Two keyed gears in a tow tractor, one on a 24 mm shaft and one on a 20 mm shaft, are each held by an M8 hex bolt in the shaft's end, tightened to about 18 kN. The shaft stops 0.5 mm short of the gear's face, so the part under the bolt head must bridge the bore, which opens to 25 mm at its chamfer with a keyway reaching 15.3 mm from the axis, and press on the gear alone. One gear runs in oil, with 16 mm from its face to the next wall for this part and the 5.3 mm bolt head; the other runs in open grease. The same piece should serve both, 300 a year.

The bolt pushes at the middle and the gear pushes back outside the bore, so the washer is bent like a dish. Thickness decides.

The head bears at a mean radius of 5.5 mm and the gear at about 14.7 mm. The ring's bending moment is 18,000 x 9.2/(2π) = 26,400 N·mm. On a section 12.5 mm wide and 8 mm thick that is about 200 MPa on average, but the stress rises toward the hole, to 6 x 26,400/(4.5 x 8² x ln(17/4.5)) = about 410 MPa at its edge. S235 yields at 235 MPa, so it gives a little there as the bolt is tightened. The whole section yields only at 235 x 12.5 x 8²/4 = 47,000 N·mm, 1.8 times the load. At 6 mm that would be 26,400 N·mm, no more than the load, and the washer would dish and lose the clamp force.

The diameter is 34 mm: it bears outside the 25 mm chamfer and covers the keyway, which ends at 15.3 mm. With the bolt head it stands 13.3 mm high and leaves 2.7 mm to the wall.

It is laser-cut with a 9 mm hole, tumbled to take off burrs that would tilt it, and zinc-plated.

The part in OpenSCAD (millimetres):

```openscad
// Small end washer.

$fn = 96;

small_washer = [34, 9, 8];  // diameter, bore, thickness
eps = 0.01;

module disc(d, bore, thick) {
    difference() {
        cylinder(d = d, h = thick);
        translate([0, 0, -eps])
            cylinder(d = bore, h = thick + 2 * eps);
    }
}

disc(small_washer[0], small_washer[1], small_washer[2]);
```
